Under the lifting deck of a pallet shuttle cart, four ball bearings on eccentrics push the deck up, and each rolls against one of these parts. The bearing is 115 mm in diameter and 20 mm wide. Its line of contact wanders 20 mm from the middle to one side, and back, during a stroke.

The part fills the 14 mm between the bearing and the flat underside of a deck beam. Two M4 cap screws, 34 mm either side of the middle along the rolling direction, hold it; their heads are 7 mm in diameter and 4 mm high. The load is 3.8 kN, or 7.6 kN if the deck rocks on two corners. There is no lubrication, and the air is dusty. The yearly number is 1,200.

Rolling contact decides the material. At 7.6 kN a 115 mm roller, 20 mm wide, presses on a flat with about 490 N/mm² at peak, above the yield strength of ordinary structural steel. The pad is therefore milled from 16MnCr5, case-hardened, and ground on the rolling face.

It is 26 mm wide, so the bearing has 3 mm to spare at each side, and 14 mm thick to fill the given height. The length of 90 mm comes from the screws. Their 9 mm counterbores begin 29.5 mm from the middle, 9.5 mm beyond the farthest contact, so the bearing never rolls over an edge.

The counterbores are 7 mm deep, which sinks the 4 mm heads by 3 mm and leaves 7 mm of steel under them. Their bottom corners are rounded to 0.5 mm, because a sharp corner could crack in hardening.

CAD program (CadQuery, mm):

```python
"""Wear pad. The cam's bearing rolls on its face z = 0."""

import cadquery as cq

PAD, PAD_SCREW_Y, PAD_BORE = (26, 90, 14), 34, (9, 7, 0.5)  # wear pad; its counterbores and their corner radius
CLEAR = {3: 3.4, 4: 4.5, 5: 5.5, 6: 6.6, 8: 9, 10: 11, 12: 12.5, 14: 15, 16: 17.5}
BOTH = (1, -1)

pad = (
    cq.Workplane("XY")
    .rect(*PAD[:2])
    .extrude(-PAD[2])
    .edges("|Z")
    .fillet(4)
    .faces(">Z")
    .workplane(origin=(0, 0, 0))
    .pushPoints([(0, s * PAD_SCREW_Y) for s in BOTH])
    .cboreHole(CLEAR[4], PAD_BORE[0], PAD_BORE[1])
)
pad = (
    pad.faces("|Z")
    .faces(">Z[1]")
    .edges(cq.selectors.RadiusNthSelector(-1))
    .fillet(PAD_BORE[2])
)

result = pad
```
